A pusher carriage spans two rails that may be a few millimetres out of parallel, so one of its side plates must be free to move in and out on the carriage's beam. The beam's end holds a linear ball bush, 25 mm in bore and 112 mm long, whose outer face is nominally 22 mm from the side plate; the plate is 12.7 mm thick with an 11 mm hole on the bush's axis. This piece joins the two, and takes up to 5 kN crosswise when the carriage hits its end buffers at full speed. One per carriage, 20 a year.

The bush slides directly on this piece, so its surface must be hard, smooth and true to size. I buy 25 mm hardened, ground and chromed shaft and only cut it to length, face it and chamfer both ends by 1 mm, which eases it into the bush.

At 130 mm long it bridges the 22 mm gap and fills 108 mm of the bush. The plate can follow the rails either way and the pin stays well supported.

One end has an M10 thread, 20 mm deep, tapped into the softer core. A single bolt through the side plate pulls that end flat against it. In a buffer stop, 5 kN over the 22 mm gap gives 110 Nm at the bush's mouth, or about 70 MPa in a 25 mm bar. The bar bears that, but the balls don't: an LMK25L is rated for about 3.1 kN at rest, so 5 kN is 1.6 times too much even before the overhang adds to it, and one such stop can dent the pin and the bush until the plate no longer floats freely. So I ask the designer of the beam's end for a plain, greased bronze bush in its place, with the same 25 mm bore, 40 mm barrel, 50 mm square flange 8 mm thick, and 112 mm length. Over the 108 mm that the pin fills, 5 kN gives 1.9 MPa, and its moment of 380 Nm about the middle of that length adds 7.8 MPa at the mouth. The pressure thus peaks at about 10 MPa, which bronze bears. Under that pressure the pin's bending grows to about 170 Nm some 26 mm inside the mouth, or 110 MPa, which the bar bears too. The pin is drawn for that bush.

The model, in build123d:

```python
"""Float pin."""

import math
from build123d import *

PITCH = {5: 0.8, 6: 1, 8: 1.25, 10: 1.5, 12: 1.75, 14: 2, 16: 2}
BUSH = dict(bore=25, barrel=40, long=112, flange=(50, 8), bolts=36)  # plain bronze, in the sizes of an LMK25L
FLOAT_PIN = 130
ON_FLOOR = (Align.CENTER, Align.CENTER, Align.MIN)
UP = Vector(0, 0, 1)


def drill(points, way, d, depth):
    """Holes from each point along a direction."""
    with Locations(*[Location(Plane(Vector(p), z_dir=way)) for p in points]):
        Cylinder(d / 2, depth, align=ON_FLOOR, mode=Mode.SUBTRACT)


def drill_blind(point, way, d, depth):
    """A hole that ends in the drill's point."""
    drill([point], way, d, depth)
    with Locations(Plane(Vector(point) + Vector(way) * depth, z_dir=way)):
        Cone(d / 2, 0, d / 2 / math.tan(math.radians(59)), align=ON_FLOOR, mode=Mode.SUBTRACT)


def tap_blind(point, way, d, depth):
    """A blind thread, with the tap drill's hole and point under it."""
    core, bottom = round(d - PITCH[d], 1), depth + 4 * PITCH[d]
    drill([point], way, d, depth)
    drill_blind(point, way, core, bottom)


length = FLOAT_PIN
d = BUSH["bore"]
nose = 1

with BuildPart() as rod:
    Cylinder(d / 2, length, align=ON_FLOOR)
    for end, size in ((0, 1), (-1, nose)):
        chamfer(rod.edges().filter_by(GeomType.CIRCLE).sort_by(Axis.Z)[end], size)
    tap_blind((0, 0, 0), UP, 10, 20)

result = rod.part
```
